The cooling coil of a window air conditioner needs a support at its left end, which must also keep air from slipping round the fins. Datum: the fin stack's left end (x = 0), its front (y = 0) and its bottom (z = 0). The stack is 36.4 mm deep and 168 mm high.

Sixteen copper tubes of 7 mm pass through and are expanded in place. The front row is at y = 9.1, z = 5.25 and every 21 mm above; the rear row at y = 27.3, z = 15.75 and every 21 mm above. The base pan's front wall has its inner face at y = -6 and a screw hole at x = -12, z = 6. A fan cover stands at y = 54. The air filter in front ends at x = -26, and a control box begins at x = -41. The coil weighs about 1 kg and drips with condensate. It stands on the rim of a drain tray, at z = 0. One per unit, 200,000 a year.

Support and air seal can be one bent sheet. I stamp it from 1 mm galvanised steel, which stands the condensate, in a progressive die.

The web lies against the fins over their full 168 mm. It has sixteen 7.2 mm holes, and the expanded tubes lock it. Holes of 7 mm would leave a 7 mm tube no play to thread through; the expansion takes up the 0.2 mm. It runs on behind the fins to y = 53.2, 0.8 mm short of the fan cover, so little air gets past the end of the coil.

At the front the sheet turns left into a flange, whose face lies on the pan's wall at y = -6. The flange reaches x = -26, the end of the filter, and closes the gap beside the coil. A 3.2 mm hole at x = -12, z = 6 takes a tapping screw through the pan.

The model, in FreeCAD:

```python
"""Left evaporator plate (s is -1 for left, 1 for right). It reaches back to the fan cover, so that little air passes the fins by."""

from math import cos, radians
import FreeCAD as App
import Part
from FreeCAD import Vector

GAP = 0.8
STEEL = 1
PILOT = 3.2
FILTER_X = (-131, 224)
PAN_Y = (24, 388)
PAN_SCREW_Z = 48
TUBE_D = 7
TUBE_PLAY = 0.2  # lets the tubes thread through; their expansion takes it up
TUBE_PITCH = 21
ROW_PITCH = TUBE_PITCH * cos(radians(30))  # wide enough for a return bend from row to row
COIL_END, FLANGE_X, COIL_SCREW = 180, 200, 12
EVAP_X, EVAP_Y, EVAP_Z, EVAP_TUBES = -105, 31, 42, 8
PLATE_Y = 85


def tube_holes(count):
    """Tube centres (y, z) in a fin: up the front row, then up the rear row."""
    return [((row + 0.5) * ROW_PITCH, (k + 0.25 + row / 2) * TUBE_PITCH) for row in (0, 1) for k in range(count)]


def nearest_edge(shape, point):
    return min(shape.Edges, key=lambda edge: edge.CenterOfMass.distanceToPoint(point))


s = -1

x, y = s * STEEL, PAN_Y[0] + STEEL - EVAP_Y  # the web's face away from the fins, front face of the flange
flange = FLANGE_X - COIL_END if s > 0 else FILTER_X[0] - EVAP_X
back = PLATE_Y - GAP - EVAP_Y
height = EVAP_TUBES * TUBE_PITCH

outline = [(0, y), (flange, y), (flange, y + STEEL), (x, y + STEEL), (x, back), (0, back), (0, y)]
plate = Part.Face(Part.makePolygon([Vector(px, py, 0) for px, py in outline])).extrude(Vector(0, 0, height))
plate = plate.makeFillet(STEEL, [nearest_edge(plate, Vector(x, y + STEEL, height / 2))])
plate = plate.makeFillet(2 * STEEL, [nearest_edge(plate, Vector(0, y, height / 2))])

tubes = [
    Part.makeCylinder((TUBE_D + TUBE_PLAY) / 2, 6, Vector(-3, ty, tz), Vector(1, 0, 0))
    for ty, tz in tube_holes(EVAP_TUBES)
]
screw = Part.makeCylinder(PILOT / 2, 6, Vector(s * COIL_SCREW, y - 3, PAN_SCREW_Z - EVAP_Z), Vector(0, 1, 0))

result = plate.cut(tubes + [screw])
Part.show(result)
```
